Datum: flange axis and tool face; x across, y rearward, z up; mm. Couples a tool to a robot master, indoors; 300 a year. Top, z 40, takes an acetal wedge from the front: 6 high, 60° undercut flanks, 38° taper, 34.6 wide at its foot, y 0. Lock at y −22.5: pin 7.45×29, top at z 40, stroke 7; bushes 11 (flange 12×0.8) and 10×6; wheel 30×5, top at z 30; spring 5.2 from z 2.5. Seals at x ±22, y 2: heads 10.5×3.6 (lip 0.6 proud), stems 7×4.5, beads 8. Tool face: ISO 9409-1-50-4-M6; G1/8 at x ±23.5, y 2; M4 for the air manifold on 50 at 112.5° and 292.5°. Rear: ABS contact block, its back at y 54.1, on M3 screws in 4.5 sleeves, M3×40 at x ±16.5, z 36 and M3×35 at x ±12.5, z 16.5. Rack arms reach radius 27, z 18–30, undersides at 35°. Loads: 1,400 N forward on the pin, z 37; 490 N sideways, z −120; 6 bar.

Everything meets in this piece, so I keep it whole: 6061-T6, turned to 63 mm, then milled from both ends and four sides, and anodised against the sliding wedge.

The wheel's 5 mm and the 7 mm stroke set a window 12 mm high, from z 18 to 30. That leaves a 4 mm roof under the slot. The window is 32 mm wide, and its back wall stops the wheel 0.3 mm past the pin's axis, so the pin finds the bore.

The bush seats are bored in line from above, 11 mm then 10 mm, so the lower bush passes through the upper seat. In front of the upper seat only 2.9 to 3.5 mm of metal remains. It carries the pin's load and needs a proof test.

Straight 4 mm air ways join seals and ports. The parking grooves are 4.5 mm deep, with sloping floors to match the arms.  A 29 mm core, 16 mm deep, saves about 18 g.

CAD program (CadQuery, mm):

```python
"""Holder body."""

from math import cos, radians, sin, sqrt, tan
import cadquery as cq

EDGE = 0.3  # broken edges
LEAD_IN = 0.5  # mouth of the pilot recess
OUTER_D = 63
BOLT_CIRCLE, BOLT_ANGLE = 50, 45
BOLT_D, BOLT_DRILL = 6, 5
BOLT_DEPTH, BOLT_DRILL_DEPTH = 15, 17
PILOT_D, PILOT_DEPTH = 31.5, 6  # H7
DOWEL_D, DOWEL_DEPTH = 6, 6.5  # H7
DOWEL_ANGLE = 90
DOWEL_DRILL, REAM_RUN_OUT = 5.8, 0.6
PORT_D = 9.728
PORT_DRILL = 8.8
PORT_DEPTH, PORT_DRILL_DEPTH = 10.3, 12  # 8 of full thread and the tap's lead
HOLDER_H = 40
CORE_D, CORE_DEPTH = 29, 16  # lightening bore behind the recess
SLOT_DEPTH = 6
SLOT_FLOOR = HOLDER_H - SLOT_DEPTH
SLOT_HALF = 17.3  # at the flanks' foot, abreast of the axis
SLOT_TAPER = 19  # each flank to the slide's direction
FLANK_ANGLE = 60
LAND_FRONT = -20
TIP_Y, TIP_ANGLE = 26.5, 30  # blunted rear tips of the lands
WINDOW_W, WINDOW_H, WINDOW_R = 32, 12, 3.5
WINDOW_FLOOR = 18
WINDOW_ROOF = WINDOW_FLOOR + WINDOW_H
WINDOW_BACK = -7.2  # stops the wheel within 0.3 of the pin's axis as it is put in
GROOVE_ROOT_R = 27  # parking grooves, as high as the window
GROOVE_SLOPE = 35
GROOVE_END_R = 8
GROOVE_SWEEP = 42.5  # to each side
AIR_X, AIR_Y, AIR_D = 22, 2, 4
OUTLET_X = 23.5  # G1/8 ports in the tool face
SEAL_POCKET_D, SEAL_POCKET_DEPTH = 12, 0.8  # the rim gives way into this gap
SEAL_GUIDE_D, SEAL_DEPTH = 10.6, 3  # backs the wall against pressure and drag
SEAL_STEM_D = 7
SEAL_STEM_L = 4.5
SEAL_BEAD_D, SEAL_BEAD_H = 8, 1.5
SEAL_SEAT = HOLDER_H - SEAL_DEPTH
LOCK_Y = -22.5
PIN_WAY_D, PIN_WAY_FLOOR = 8.5, 3.5  # room under the lower bush
BUSH_RECESS_D = 12.2
BUSH_D, BUSH_FLANGE_T = 11, 0.8
BUSH_SINK = 0.1  # the bushes end short of the faces that wedge and wheel meet
BUSH_L = SLOT_FLOOR - WINDOW_ROOF - 2 * BUSH_SINK
BUSH_SHOULDER = SLOT_FLOOR - BUSH_SINK - BUSH_FLANGE_T
LOWER_BUSH_D = 10  # passes straight down through the upper seat
LOWER_BUSH_L = 6
LOWER_BUSH_FLOOR = WINDOW_FLOOR - BUSH_SINK - LOWER_BUSH_L
SPRING_POCKET_D, SPRING_FLOOR = 5.5, 2.5
DRIFT_D = 3  # a drift passes through the spring and drives out the pin with the upper bush
SCREW_D = 4
SCREW_DRILL = 3.3
SCREW_ANGLE = 112.5
SCREW_DEPTH, SCREW_DRILL_DEPTH = 9, 10.5  # in the holder
BLOCK_Y = 41.5  # clear of the master's contact block, so that the wedge seats first
HOUSING_T, COVER_T = 11.6, 1
BLOCK_BACK = BLOCK_Y + HOUSING_T + COVER_T
FIX_D = 3
FIX_DRILL = 2.5
SPACER_SEAT_D = 4.55
SPACER_SPOT_D = 5.5
SPACER_NIP = 0.04  # the tightened heads squeeze the ABS by this much
FIX_HEAD_Y = BLOCK_BACK - SPACER_NIP
FIX_UPPER_X, FIX_UPPER_Z, FIX_UPPER_L = 16.5, 36, 40
FIX_LOWER_X, FIX_LOWER_Z, FIX_LOWER_L = 12.5, 16.5, 35  # inboard here to miss the M6 threads
FIX_GRIP = 4.6  # of thread in the holder
FIX_THREAD_PAST, FIX_DRILL_PAST = 1, 2  # beyond the screw's tip
FIXINGS = [(side * x, z, length) for x, z, length in
           ((FIX_UPPER_X, FIX_UPPER_Z, FIX_UPPER_L), (FIX_LOWER_X, FIX_LOWER_Z, FIX_LOWER_L)) for side in (1, -1)]


def polar(radius, angle):
    return radius * cos(radians(angle)), radius * sin(radians(angle))


def flank_x(y, z=SLOT_FLOOR):
    """Half the dovetail slot's width at y and height z."""
    return SLOT_HALF - y * tan(radians(SLOT_TAPER)) - (z - SLOT_FLOOR) / tan(radians(FLANK_ANGLE)) / cos(radians(SLOT_TAPER))


def groove_floor(r):
    """Height of the parking grooves' sloping floor at radius r."""
    return WINDOW_FLOOR + (OUTER_D / 2 - r) * tan(radians(GROOVE_SLOPE))


def spot_face_y(x):
    """Floor of the spot face for a sleeve at x, just under the holder's round."""
    return sqrt((OUTER_D / 2) ** 2 - (abs(x) + SPACER_SPOT_D / 2) ** 2) - 0.1


def both_sides(half):
    """A closed outline from its right half."""
    return [*half, *((-x, y) for x, y in reversed(half))]


def section(*points):
    """Half section (radius, height) of a round piece."""
    return cq.Workplane("XZ").polyline(points).close()


def level(z):
    """Horizontal workplane at height z."""
    return cq.Workplane("XY", origin=(0, 0, z))


BOLTS = [polar(BOLT_CIRCLE / 2, BOLT_ANGLE + 90 * k) for k in range(4)]
DOWEL = polar(BOLT_CIRCLE / 2, DOWEL_ANGLE)
SCREWS = [polar(BOLT_CIRCLE / 2, SCREW_ANGLE + 180 * k) for k in range(2)]
AIR_WAYS = [(side * AIR_X, AIR_Y) for side in (1, -1)]
OUTLETS = [(side * OUTLET_X, AIR_Y) for side in (1, -1)]

r = OUTER_D / 2
groove_outer_r = GROOVE_ROOT_R + 2 * GROOVE_END_R
groove = (
    level(WINDOW_ROOF)
    .moveTo(*polar(GROOVE_ROOT_R, -GROOVE_SWEEP))
    .threePointArc((GROOVE_ROOT_R, 0), polar(GROOVE_ROOT_R, GROOVE_SWEEP))
    .tangentArcPoint(polar(groove_outer_r, GROOVE_SWEEP), relative=False)
    .threePointArc((groove_outer_r, 0), polar(groove_outer_r, -GROOVE_SWEEP))
    .tangentArcPoint(polar(GROOVE_ROOT_R, -GROOVE_SWEEP), relative=False)
    .close()
    .extrude(-WINDOW_H - 1)
)
inner, outer = GROOVE_ROOT_R - 1, r + 2
groove = groove.cut(
    section((inner, groove_floor(inner)), (inner, groove_floor(outer)), (outer, groove_floor(outer)))
    .revolve(360, (0, 0, 0), (0, 1, 0))
)

body = section(
    (0, CORE_DEPTH), (CORE_D / 2, CORE_DEPTH), (CORE_D / 2, PILOT_DEPTH), (PILOT_D / 2, PILOT_DEPTH),
    (PILOT_D / 2, LEAD_IN), (PILOT_D / 2 + LEAD_IN, 0), (r - EDGE, 0), (r, EDGE),
    (r, HOLDER_H - EDGE), (r - EDGE, HOLDER_H), (0, HOLDER_H),
).revolve(360, (0, 0, 0), (0, 1, 0))

# Tapered dovetail for the master's wedge: 6 high, 60 degree flanks
body = body.cut(
    level(SLOT_FLOOR)
    .polyline(both_sides([(flank_x(y), y) for y in (-r - 7, r + 7)])).close()
    .extrude(SLOT_DEPTH, taper=90 - FLANK_ANGLE)
)
tip_x, flare = flank_x(TIP_Y, HOLDER_H), tan(radians(TIP_ANGLE))
body = body.cut(
    level(SLOT_FLOOR)
    .polyline(both_sides([(r, -r - 1), (r, LAND_FRONT)])).close()
    .polyline(both_sides([(tip_x + (y - TIP_Y) * flare, y) for y in (TIP_Y - 1, r + 1)])).close()
    .extrude(SLOT_DEPTH)
)

# Window for the lock wheel, and the parking grooves
window = (
    cq.Workplane("XZ", origin=(0, WINDOW_BACK, WINDOW_FLOOR + WINDOW_H / 2))
    .rect(WINDOW_W, WINDOW_H)
    .extrude(r)
    .edges("|Y")
    .fillet(WINDOW_R)
)
body = body.cut(window).cut(groove).cut(groove.rotate((0, 0, 0), (0, 0, 1), 180))

# Shouldered bush seats in line, room for the pin, spring pocket, drift hole
body = (
    body.copyWorkplane(level(SLOT_FLOOR))
    .moveTo(0, LOCK_Y).hole(BUSH_RECESS_D, SLOT_FLOOR - BUSH_SHOULDER)
    .moveTo(0, LOCK_Y).hole(PIN_WAY_D, SLOT_FLOOR - PIN_WAY_FLOOR)
    .moveTo(0, LOCK_Y).hole(SPRING_POCKET_D, SLOT_FLOOR - SPRING_FLOOR)
    .moveTo(0, LOCK_Y).hole(DRIFT_D, SLOT_FLOOR)
    .copyWorkplane(level(BUSH_SHOULDER))
    .moveTo(0, LOCK_Y).cskHole(BUSH_D, BUSH_D + 2 * EDGE, 90, BUSH_L)
    .copyWorkplane(level(WINDOW_FLOOR))
    .moveTo(0, LOCK_Y).cskHole(LOWER_BUSH_D, LOWER_BUSH_D + 2 * EDGE, 90, WINDOW_FLOOR - LOWER_BUSH_FLOOR)
)

# Seal seats with their undercuts, and the air ways
body = (
    body.copyWorkplane(level(HOLDER_H))
    .pushPoints(AIR_WAYS).hole(SEAL_POCKET_D, SEAL_POCKET_DEPTH)
    .pushPoints(AIR_WAYS).hole(AIR_D, HOLDER_H)
    .copyWorkplane(level(HOLDER_H - SEAL_POCKET_DEPTH))
    .pushPoints(AIR_WAYS).cskHole(SEAL_GUIDE_D, SEAL_GUIDE_D + 2 * EDGE, 90, SEAL_DEPTH - SEAL_POCKET_DEPTH)
    .copyWorkplane(level(SEAL_SEAT))
    .pushPoints(AIR_WAYS).cskHole(SEAL_STEM_D, SEAL_STEM_D + 2 * EDGE, 90, SEAL_STEM_L)
    .cut(level(SEAL_SEAT - SEAL_STEM_L).pushPoints(AIR_WAYS).circle(SEAL_BEAD_D / 2).extrude(SEAL_BEAD_H))
)

# Tool face: ISO 9409-1-50-4-M6, two G1/8 ports and the manifold's threads
bolts, dowel, outlets, screws = ([(y, x) for x, y in points] for points in (BOLTS, [DOWEL], OUTLETS, SCREWS))
body = (
    body.copyWorkplane(cq.Workplane("YX"))
    .pushPoints(bolts).cskHole(BOLT_D, BOLT_D + 2 * EDGE, 90, BOLT_DEPTH)
    .pushPoints(bolts).hole(BOLT_DRILL, BOLT_DRILL_DEPTH)
    .pushPoints(dowel).cskHole(DOWEL_D, DOWEL_D + 2 * EDGE, 90, DOWEL_DEPTH)
    .pushPoints(dowel).hole(DOWEL_DRILL, DOWEL_DEPTH + REAM_RUN_OUT)
    .pushPoints(outlets).hole(PORT_D, PORT_DEPTH)
    .pushPoints(outlets).hole(PORT_DRILL, PORT_DRILL_DEPTH)
    .pushPoints(screws).cskHole(SCREW_D, SCREW_D + 2 * EDGE, 90, SCREW_DEPTH)
    .pushPoints(screws).hole(SCREW_DRILL, SCREW_DRILL_DEPTH)
)

# Spot-faced seats and threads for the contact block
for x, z, length in FIXINGS:
    body = (
        body.copyWorkplane(cq.Workplane("ZX", origin=(0, FIX_HEAD_Y, 0)))
        .moveTo(z, x).hole(SPACER_SPOT_D, FIX_HEAD_Y - spot_face_y(x))
        .moveTo(z, x).hole(FIX_D, length + FIX_THREAD_PAST)
        .moveTo(z, x).hole(FIX_DRILL, length + FIX_DRILL_PAST)
        .copyWorkplane(cq.Workplane("ZX", origin=(0, spot_face_y(x), 0)))
        .moveTo(z, x)
        .cskHole(SPACER_SEAT_D, SPACER_SEAT_D + 2 * EDGE, 90, spot_face_y(x) - FIX_HEAD_Y + length - FIX_GRIP)
    )

result = body
```
